Behind a robot's shoulder stand a motor and its cables. Two half covers hide them; this is the right one. Sizes in mm: x forward of the swivel axis, z above the floor, y outward from the seam between the halves.

- Motor: x -255 to -75, y to 80, top at z 647.
- Shelf below: top at z 481.
- Rear bracket: face at x -373.5, M6 thread at y 14, z 508.
- Top support: z 849, M6 thread at x 42, y 14.
- Cable bracket inside: x -15 to 66, outer face y 104, top z 844, rounded corner.
- Its bolt heads reach y 114 at x 54, z 770 and 810.
- Frame column: from x 46 forward, y 80 to 116, up to z 738.
- A box beside it begins at y 113, from x -135 forward.
- Front stays open. Smooth, white, wipeable; removable by one person. 150 yearly.

A large, light shell at 150 a year suits one forming tool and a trimming router, so it is formed from 5 mm white ABS sheet, coloured through and needing no paint.

The sheet is drawn over a tool that has the shape of the inside. The surrounding walls therefore lean by 3° to release, and the outer edges are rounded to 11 mm. The tool stands on 0.17 m² but has 0.33 m² of surface, so the sheet thins to about half, 2.5 mm on average; the program draws an even 3 mm. The outer face lies at y 109: its inside clears the cable bracket by 2 mm, and its outside clears the neighbouring box by 4 mm. This face touches the tool first and may keep the sheet's full 5 mm, which still leaves 2 mm to the box. But what it keeps is missing from the rear wall and the roof, which take the screws. So the hot sheet is first blown up into a bubble, which stretches it all over before it meets the tool, and the first hood is measured at its screw holes.

The shell runs from x -378 to 58 and from z 482 to 853, with a roof that slopes down to the rear. Underside, front and seam are trimmed open. The seam is cut 0.4 mm short, so that two halves never bind.

The column and the bolt heads would pierce the side wall. A notch from x 16 to the front edge, up to z 832, lets them through. One 6.6 mm hole at the rear and one on top hold the hood, so it comes off with two screws.

CAD program (CadQuery, mm):

```python
"""Right hood. Its y runs opposite to the brief's: the seam is at y = 0 and the outer face at y = -109."""

import math
import cadquery as cq

HOOD_REAR, HOOD_FRONT, HOOD_UNDER, HOOD_TOP, HOOD_HALF = -378, 58, 482, 853, 109
COVER_WALL = 3
TRIM_GAP = 0.4
CLEARANCE = {6: 6.6}
DRAFT = 3


def hood_form(wall=0):
    """The right half; it runs on past its open front and underside."""
    corners = [
        (HOOD_REAR, HOOD_UNDER - 40),
        (HOOD_FRONT + 40, HOOD_UNDER - 40),
        (HOOD_FRONT + 40, HOOD_TOP),
        (-44, HOOD_TOP),
        (HOOD_REAR, 704),
    ]
    face = (
        cq.Sketch()
        .polygon(corners + corners[:1])
        .vertices(">Y").fillet(30)
        .reset()
        .vertices("<X or <Y").fillet(20)
        .reset()
    )
    # starting this far back along the draft sets the sides in by the wall
    start = wall / math.tan(math.radians(DRAFT))
    outside = cq.Workplane("XZ", origin=(0, wall - HOOD_HALF, 0)).rect(2000, 2000).extrude(50)
    return (
        cq.Workplane("XZ", origin=(0, start, 0))
        .placeSketch(face)
        .extrude(start + HOOD_HALF + 5, taper=DRAFT)
        .cut(outside)
        .faces("<Y").edges().fillet(11 - wall)
    )


# The shell, trimmed at the seam, the open front and the underside
trim = cq.Workplane("XY", origin=(HOOD_REAR - 1, -HOOD_HALF - 2 - TRIM_GAP, HOOD_UNDER)).box(
    HOOD_FRONT - HOOD_REAR + 1, HOOD_HALF + 2, HOOD_TOP + 1 - HOOD_UNDER, centered=False
)
hood = hood_form().cut(hood_form(COVER_WALL)).intersect(trim)

# The notch in the outer face
notch = (
    cq.Workplane("XY", origin=(16, -HOOD_HALF + COVER_WALL + 1 - 5, HOOD_UNDER - 20))
    .box(HOOD_FRONT + 20 - 16, 5, 832 - (HOOD_UNDER - 20), centered=False)
    .edges("|Y").fillet(8)
)

# Clearance holes for the M6 screws at the rear and on top
rear_hole = cq.Workplane("YZ", origin=(HOOD_REAR - 2, -14, 508)).circle(CLEARANCE[6] / 2).extrude(7.5)
top_hole = cq.Workplane("XY", origin=(42, -14, HOOD_TOP + 2)).circle(CLEARANCE[6] / 2).extrude(-12)

result = hood.cut(notch).cut(rear_hole).cut(top_hole)
```
